A long facing arm lies across a steel carrier and has to be held down along both edges of its rail. Crews take the arm off and refit it at different reaches, so the rail has no holes for this.

Measure sideways from the rail's centre line and up from the carrier's seat. The rail's edge is at 84 mm and its top at 19 mm. The arm's tube stands on the rail and reaches out to 75 mm. The seat carries on outside the rail to 149 mm and is 260 mm long. It has four M16 threads, 26 mm deep, at 98 mm out and at ±56 and ±114 mm along. Two open M20 threads, for other tooling, lie at 122 mm out and ±114 mm along.

Cutting at the arm's far end pries the rail up with about 12 kN on each side, most of it at the end nearer the tool. Chips and rain get everywhere. Two to an arm and two arms: 80 a year.

Each clamp is a stepped bar in C45, milled and zinc plated. It is 264 mm long, so one piece spreads four screws over the whole seat.

The toe reaches 7 mm over the rail's edge and stops 2 mm short of the tube. The heel is a strip 10 mm wide, from 119 to 129 mm out. It bridges the two M20 threads and still bears on about 220 mm of the seat's length. Between them the underside is relieved by 1 mm, so the bar touches only at toe and heel and the screws must squeeze the rail. With the screws at 98 mm, the toe gets about 26 / 43.5 = 0.6 of their force.

The step's side stands 0.5 mm off the rail, so the arm can slide when the screws are slack. The bar is 38 mm high. The M16 heads are sunk 16 mm, flush with the top, so that nothing catches on them, and M16 × 45 screws then reach 23 mm into the carrier. Chips still collect in the sockets, which must be cleaned out before the key goes in.

CAD program (FreeCAD, mm):

```python
"""Arm clamp."""

import FreeCAD as App
import Part
from FreeCAD import Vector

CLEAR = {5: 5.5, 6: 6.6, 8: 9, 10: 11, 12: 13.5, 16: 17.5, 20: 22}
SINK = {5: 10, 6: 11, 8: 15, 10: 18, 12: 20, 16: 26, 20: 33}

ARM_BOLTS = [(98, -56), (98, 56), (98, -114), (98, 114)]
RAIL_W = 168
RAIL_T = 19

# Relieved between its toe and its heel, so that the screws squeeze the rail
profile = [
    (RAIL_W / 2 + 0.5, 1),
    (119, 1),
    (119, 0),
    (129, 0),
    (129, 38),
    (77, 38),
    (77, RAIL_T),
    (RAIL_W / 2 + 0.5, RAIL_T),
]
points = [Vector(x, -264 / 2, z) for x, z in profile]
clamp = Part.Face(Part.makePolygon(points + points[:1])).extrude(Vector(0, 264, 0))

holes = []
for x, y in ARM_BOLTS:
    holes.append(Part.makeCylinder(CLEAR[16] / 2, 38, Vector(x, y, 0)))
    holes.append(Part.makeCylinder(SINK[16] / 2, 16, Vector(x, y, 38 - 16)))

result = clamp.cut(holes)
Part.show(result)
```
